This part carries one hub motor of a serving robot and slides with it on two vertical 12 mm rods, 20 mm down and 25 mm up. From the wheel's axis midway between the rods: the rods stand 35 mm to each side, and their 21 x 57 mm ball bushes reach from 1.5 mm below the axis to 55.5 mm above, where the spring seats rest; the fixed 16 mm shaft has flats 14 mm apart, top and bottom, and a clamp plate with M5 screws 15 mm to each side presses on the lower one; a damper's M4 rod joins on top, in the middle. At ride height the floor plate's top lies 24.5 mm below the axis, with 3 mm rubber stops on it under the bushes; between these an opening, 48 mm wide along the line from rod to rod, lets in the middle of the part as it drops. The tyre runs 45 mm outboard with up to 263 N and 9 N m, the wheel's inner face is 24 mm from the rods' plane, and the yearly need is 4,000.

What matters is that both bush bores are parallel, or the carrier binds on its rods, and square to the shaft, or the wheel leans. I mill it from 6061-T6 flat bar, with both bores and the shaft's slot cut in one set-up.

The block is 30 x 100 x 62 mm. That leaves 4.5 mm of wall round each bore, and 57 mm of bush length to resist the tyre's 263 N x 45 mm = 11.8 N m. The bores are 0.04 mm over the bushes, as room for retaining compound.

The slot is 16.1 mm wide and 13.5 mm deep. The shaft is 14 mm over its flats, so it stands 0.5 mm proud and the clamp plate bears on it, not on the block. Both flats are then held without play against the motor's torque. The middle reaches 5 mm below the bushes to hold the shaft, with M5 threads 14 mm deep. On top, an M4 thread 10 mm deep takes the damper's rod.

CAD program (CadQuery, mm):

```python
"""Wheel carrier. The origin is in the middle of its underside, 6.5 mm below the wheel's axis; AXLE_Z and CARRIER_Z are heights above the floor."""

import cadquery as cq

TYRE_D = 139
SHAFT_D = 16
SHAFT_FLATS = 14
AXLE_Z = TYRE_D / 2
ROD_Y = 35
BUSH_D, BUSH_L = 21, 57  # LM12LUU
BUSH_SEAT_D = BUSH_D + 0.04  # room for retaining compound
CARRIER = (30, 100, 62)
CARRIER_Z = 63
CLAMP_BOLT_Y = 15
CARRIER_BOSS, CARRIER_STEP = 44, CARRIER[2] - BUSH_L  # the middle, which holds the shaft, reaches below the bushes
END_THREAD = 14
SLOT_W, SLOT_DEPTH = SHAFT_D + 0.1, AXLE_Z + SHAFT_FLATS / 2 - CARRIER_Z

carrier = (
    cq.Workplane("XY")
    .box(*CARRIER, centered=(True, True, False))
    .rarray(1, CARRIER_BOSS + CARRIER[1], 1, 2)
    .rect(*CARRIER[:2])
    .cutBlind(CARRIER_STEP)
    .rarray(1, 2 * ROD_Y, 1, 2)
    .circle(BUSH_SEAT_D / 2)
    .cutBlind(CARRIER[2])
    .edges("%CIRCLE")
    .edges("<Z")
    .chamfer(0.5)
    .moveTo(0, 0)
    .rect(CARRIER[0], SLOT_W)
    .cutBlind(SLOT_DEPTH)
    .rarray(1, 2 * CLAMP_BOLT_Y, 1, 2)
    .circle(2.5)
    .cutBlind(END_THREAD)
    .rarray(1, 2 * CLAMP_BOLT_Y, 1, 2)
    .circle(2.1)
    .cutBlind(END_THREAD + 3)
)

# for the damper's rod
carrier = (
    carrier.faces(">Z")
    .workplane(origin=(0, 0, CARRIER[2]))
    .moveTo(0, 0)
    .circle(2)
    .cutBlind(-10)
    .moveTo(0, 0)
    .circle(1.65)
    .cutBlind(-13)
)

result = carrier
```
